Keeps the light of two glowing eyes apart inside a toy robot's head, and carries the board with the LEDs.

- Datum: midway between the eyes, on the back of the diffuser plate; y runs backward.
- Diffuser plate: 71.4 × 26 with round ends. Its two 2.3 mm screws come from behind at x 0, z ±8 and pass through this part too.
- Eyes: 21 across, centres at x ±22.7.
- LED board: front face at y 9.1, four LEDs behind each eye, 2.3 mm screws at x ±8.2, z 0.
- Loads: the clamping of those screws and the push of small plugs on the board. Dry, indoors.
- Quantity: 100,000 a year.

Each eye gets its own tube from diffuser to board. The tubes are 22.8 mm inside at the diffuser, so they clear the 21 mm eye, and 9.1 mm long, so they end on the board and leave no slit for light.

Black ABS blocks the light without paint. The part is injection moulded and parted at its flat front. Both tube flanks are drafted, which leaves a wall of about 1.35 mm at the front and 1.1 at the board.

A plate 1.4 mm thick joins the tubes, follows the diffuser's outline and takes its screws in 2.6 mm holes. Two 4.6 mm bosses for the board's screws merge with the inner sides of the tubes, which stiffen them. Their pilot holes are 7.7 mm deep and stop at the plate.

The part in FreeCAD (millimetres):

```python
"""Light baffle. The origin is the head's: the datum midway between the eyes, on the back of the diffuser plate, lies at y -29.6, z 2.2."""

import math
import FreeCAD as App
import Part
from FreeCAD import Vector

Y = Vector(0, 1, 0)
SIDES = (1, -1)  # the robot's left and right, along X
DRAFT = 0.7  # degrees, on the bosses and the tubes' bores
SCREW_D = 2.3
PILOT_D, CLEAR_D, BOSS_D = 1.85, 2.6, 4.6
EYE_X = 22.7
EYE_Z = 2.2
DIFFUSER_Y, PLATE_T, PLATE_R, EYE_BOARD_Y = -31, 1.4, 13, -20.5
BAFFLE_SCREWS = [(0, EYE_Z + s * 8) for s in SIDES]
EYE_BOARD_SCREWS = [(s * 8.2, EYE_Z) for s in SIDES]


def tan(degrees):
    return math.tan(math.radians(degrees))


def slot(y, r):
    """The plate's outline at this y, with ends of radius r about the eyes."""
    top, bottom = EYE_Z + r, EYE_Z - r
    a, b = Vector(-EYE_X, y, top), Vector(EYE_X, y, top)
    c, d = Vector(EYE_X, y, bottom), Vector(-EYE_X, y, bottom)
    return Part.Wire([
        Part.LineSegment(a, b).toShape(),
        Part.Arc(b, Vector(EYE_X + r, y, EYE_Z), c).toShape(),
        Part.LineSegment(c, d).toShape(),
        Part.Arc(d, Vector(-EYE_X - r, y, EYE_Z), a).toShape(),
    ])


def post(at, way, d, length, draft=DRAFT):
    """A round bar from this point, where it is d across; it narrows by the draft, and a negative one widens it."""
    if draft:
        return Part.makeCone(d / 2, d / 2 - length * tan(draft), length, Vector(*at), way)
    return Part.makeCylinder(d / 2, length, Vector(*at), way)


def pilot(at, way, deep):
    """The hole that a screw cuts its thread in, with its lead-in."""
    return post(at, way, PILOT_D, deep, 0.55).fuse(post(at, way, SCREW_D, 0.4, 35))


front, deep = DIFFUSER_Y + PLATE_T, EYE_BOARD_Y - DIFFUSER_Y - PLATE_T

baffle = Part.makeLoft([slot(front, PLATE_R), slot(front + PLATE_T, PLATE_R - PLATE_T * tan(2))], True, True)
baffle = baffle.cut([post((x, front, z), Y, CLEAR_D, PLATE_T, 0) for x, z in BAFFLE_SCREWS])
tubes = [post((s * EYE_X, front, EYE_Z), Y, 2 * PLATE_R - 0.5, deep, 1) for s in SIDES]
bosses = [post((x, EYE_BOARD_Y, z), -Y, BOSS_D, deep, -DRAFT) for x, z in EYE_BOARD_SCREWS]
baffle = baffle.fuse(tubes + bosses).removeSplitter()
baffle = baffle.cut([post((s * EYE_X, front, EYE_Z), Y, 2 * PLATE_R - 3.2, deep, -DRAFT) for s in SIDES])
baffle = baffle.cut([pilot((x, EYE_BOARD_Y, z), -Y, deep - PLATE_T) for x, z in EYE_BOARD_SCREWS])

result = baffle.removeSplitter()
Part.show(result)
```
